In a jumping robot's equipment module, battery and igniter have to sit above the circuit board. This part carries them. Datum: module centre at its base, z up.

- Four 2.2 x 9.5 mm screws, at x -33 and 21, y -5 and 14, clamp it and the 1.6 mm board to posts. They need 4.9 mm of bite below the board.
- The board's top is at z 34.6; a plug under the part reaches z 37.5.
- Battery: 35 x 19 x 11 mm, 13 g, held by a 6 mm strap, with leads at one long side.
- Igniter: 25 x 31 mm, 14 g, on two fastener patches 2.5 mm high. It must lift off.
- Neighbours: a side wall at x -38, up to z 46 from y 8 back; an outlet block to x -29 from y 18, up to z 41; a gas socket from x 15, y 22 to 34, up to z 51, and the gas cell's cradle from x 26.5; the module's rear wall, y 22 to 34, up to z 39; plugs in front of y -10.8, up to z 48.1; valves behind y 34.
- A fall, upside down on the guard, gives 1,110 m/s2 and throws battery and igniter away from the board.
- A guard lies at z 67 or higher. Five a year.

In the fall the battery pulls at its strap with 0.013 x 1,110 = 14 N and the igniter at its patches with 16 N. That is light, so a 2 mm tray with 1.5 mm walls will do. At five a year I print it in resin, upside down, so that no support marks the posts that stand on the board.

The tray's underside is at z 39.5, 2 mm over the plug. Four posts, 4.9 mm long, reach down to the board. The screw heads sink into them and bear 3 mm above the board, which leaves the 4.9 mm of bite.

The battery lies against the module's side wall, so its pocket needs walls on three sides only. They rise 7.5 mm and have slots for the strap and a notch for the leads. A kerb 4 mm high locates the igniter's rear block and lets it lift straight off.

Cut-outs clear the outlet block and the gas socket. A rear wall stands between igniter and valves, up to z 56.

The part in CadQuery (millimetres):

```python
"""Deck. A tray over the board: the battery lies between its walls and the housing's side wall, the igniter beside it."""

import cadquery as cq

GLUE = 0.1  # slack at each side of the strap's slots
PLAY = 0.3  # round battery and igniter, and toward outlet block and gas socket
BANK_Y = (22, 34)
POCKET_X = -29  # the outlet block ends here
CELL_TOP = 51
BOARD_Y = (-17, 17.5)
BOARD_Z = 33
BOARD_T = 1.6
POST_D, POSTS = 6, ((-33, -5), (-33, 14), (21, -5), (21, 14))
SCREW_CLEAR = 2.7
LEAD_NOTCH = (0, 15)  # the valves' leads pass under the tray here; the gas socket begins at the second place
DECK_X, DECK_Y, DECK_Z, DECK_T, DECK_WALL, DECK_SKIRT = (-37.5, 26), (-10, 22.3), 39.5, 2, 1.5, 3
SCREEN_X, SCREEN_TOP = (-14, 0), 56  # the deck's rear wall, between igniter and valves; from the second place it falls to the butane cell's socket
BATTERY, BATTERY_AT, POCKET_TOP = (35, 19, 11), (-20, 11), 49
BATTERY_LEADS_X, LEADS_W = -7, 5  # its leads leave through a notch in the pocket
IGNITER_BLOCKS = (((0, 16), (-10, 3), 5.5), ((0, 24), (-2.5, 3), 5.5), ((5, 24), (12, 21), 9))
KERB_Y, KERB_H = (14, 20), 4  # a kerb on the deck locates the capacitor's block
STRAP_W = 6
BOARD_TOP, DECK_TOP = BOARD_Z + BOARD_T, DECK_Z + DECK_T


def block(x, y, z):
    """A box between two values on each axis."""
    return cq.Workplane("XY", origin=(min(x), min(y), min(z))).box(
        *(abs(b - a) for a, b in (x, y, z)), centered=False
    )


def rods(z, d, length):
    return cq.Workplane("XY", origin=(0, 0, z)).pushPoints(POSTS).circle(d / 2).extrude(length)


(left, right), (front, rear), (x, y) = DECK_X, DECK_Y, BATTERY_AT
end, half, socket = x + BATTERY[0] / 2 + PLAY, BATTERY[1] / 2 + PLAY, LEAD_NOTCH[1] - PLAY
deck = (
    block(DECK_X, DECK_Y, (DECK_Z, DECK_TOP))
    .edges("|Z and >X")
    .fillet(DECK_WALL)
    .union(block((SCREEN_X[0], socket), (rear, BANK_Y[1]), (DECK_Z, DECK_TOP)))
    .union(block((left, x + STRAP_W), (front, front + DECK_WALL), (DECK_Z - DECK_SKIRT, DECK_Z)))
    .union(block((left, left + DECK_WALL), (front, POSTS[1][1]), (DECK_Z - DECK_SKIRT, DECK_Z)))
    .union(rods(BOARD_TOP, POST_D + 0.6, DECK_Z - BOARD_TOP))
)

# The battery's pocket
deck = (
    deck.union(block((left, end), (y - half, y - half - DECK_WALL), (DECK_TOP, POCKET_TOP)))
    .cut(block((BATTERY_LEADS_X - LEADS_W / 2, end), (y - half, y - half - DECK_WALL), (DECK_TOP + 3, POCKET_TOP)))
    .union(block((left, end), (y + half, rear), (DECK_TOP, POCKET_TOP)))
    .union(block((end, end + DECK_WALL), (y - half / 2, rear), (DECK_TOP, POCKET_TOP)))
)

# The igniter's kerb
(near, far), (_, back), _ = IGNITER_BLOCKS[-1]
kerb = (DECK_TOP, DECK_TOP + KERB_H)
deck = (
    deck.union(block((near - PLAY - DECK_WALL, near - PLAY), (KERB_Y[0], back + PLAY + DECK_WALL), kerb))
    .union(block((near - PLAY, socket), (back + PLAY, back + PLAY + DECK_WALL), kerb))
    .union(block((far + PLAY, right), KERB_Y, kerb))
)

# The rear wall and its return
rear_wall = (
    cq.Workplane("XZ", origin=(0, BANK_Y[1], 0))
    .polyline([
        (SCREEN_X[0], DECK_TOP),
        (socket, DECK_TOP),
        (socket, CELL_TOP),
        (SCREEN_X[1], SCREEN_TOP),
        (SCREEN_X[0], SCREEN_TOP),
    ])
    .close()
    .extrude(DECK_WALL)
)
wall_return = (
    cq.Workplane("YZ", origin=(SCREEN_X[0], 0, 0))
    .polyline([
        (rear, DECK_TOP),
        (BANK_Y[1] - DECK_WALL, DECK_TOP),
        (BANK_Y[1] - DECK_WALL, SCREEN_TOP),
        (rear, POCKET_TOP),
    ])
    .close()
    .extrude(DECK_WALL)
)
deck = deck.union(rear_wall).union(wall_return)

# It passes the outlets' block and the butane cell's socket
deck = deck.cut(block((left, POCKET_X + PLAY), (BOARD_Y[1], rear), (DECK_Z, POCKET_TOP))).cut(
    block((socket, right), (BANK_Y[0] - PLAY, rear), (DECK_Z, DECK_TOP))
)

deck = deck.cut(rods(BOARD_TOP, SCREW_CLEAR, 3)).cut(rods(BOARD_TOP + 3, 4.6, DECK_TOP - BOARD_TOP))

strap_slots = (
    cq.Workplane("XY", origin=(x, y, DECK_Z))
    .rarray(1, BATTERY[1] + 2, 1, 2)
    .rect(STRAP_W + 1, 2 + 2 * GLUE)
    .extrude(POCKET_TOP - DECK_Z)
)

result = deck.cut(strap_slots)
```
